A motor's power plug, 24 g, is kept inside the end of a drone's arm, a carbon tube with a 56 mm bore, and is drawn out by a cord, mated in the hand and pushed back. The plug is 32 x 16 mm in section with 4 mm corners, and has a waist 6 mm long that is 1.2 mm smaller all round. We need 4,000 holders a year to keep that plug in the middle of the tube and quiet under rotor vibration, between -10 and 50 °C, without scratching the bore.

The holder must grip lightly, slide and damp, so it is a disc of EPDM rubber, which stays soft at -10 °C and doesn't mark the tube.

It is 56.5 mm across, 0.25 mm over the bore on each side. That is enough to stop rattling, and it still lets the cord pull the plug out.

The window is the waist's own section, 29.6 x 13.6 mm with 4 mm corners. The rubber stretches over the plug's end and closes in the waist, whose shoulders then carry it both ways, so no clip or adhesive is needed. The sheet is 6 mm thick, to fill the waist without play.

Disc and window are cut from sheet in one stroke of a simple steel-rule die, far cheaper than a rubber mould for a flat part.

The part in FreeCAD (millimetres):

```python
"""Plug holder."""

import FreeCAD as App
import Part
from FreeCAD import Vector

tube_d = 60  # seat of a 60 mm motor mount
tube_wall = 2

disc_thickness = 6
plug_size, plug_corner, plug_waist = (32, 16, 30), 4, (8, 1.2)
holder_d = tube_d - 2 * tube_wall + 0.5  # slides in the tube, and keeps the plug from rattling

window_x = plug_size[1] - 2 * plug_waist[1]
window_y = plug_size[0] - 2 * plug_waist[1]
holder_window = Part.makeBox(window_x, window_y, disc_thickness, Vector(-window_x / 2, -window_y / 2, 0))
upright = [e for e in holder_window.Edges if e.BoundBox.ZLength > disc_thickness / 2]
holder_window = holder_window.makeFillet(plug_corner, upright)

holder = Part.makeCylinder(holder_d / 2, disc_thickness).cut(holder_window)

result = holder
Part.show(result)
```
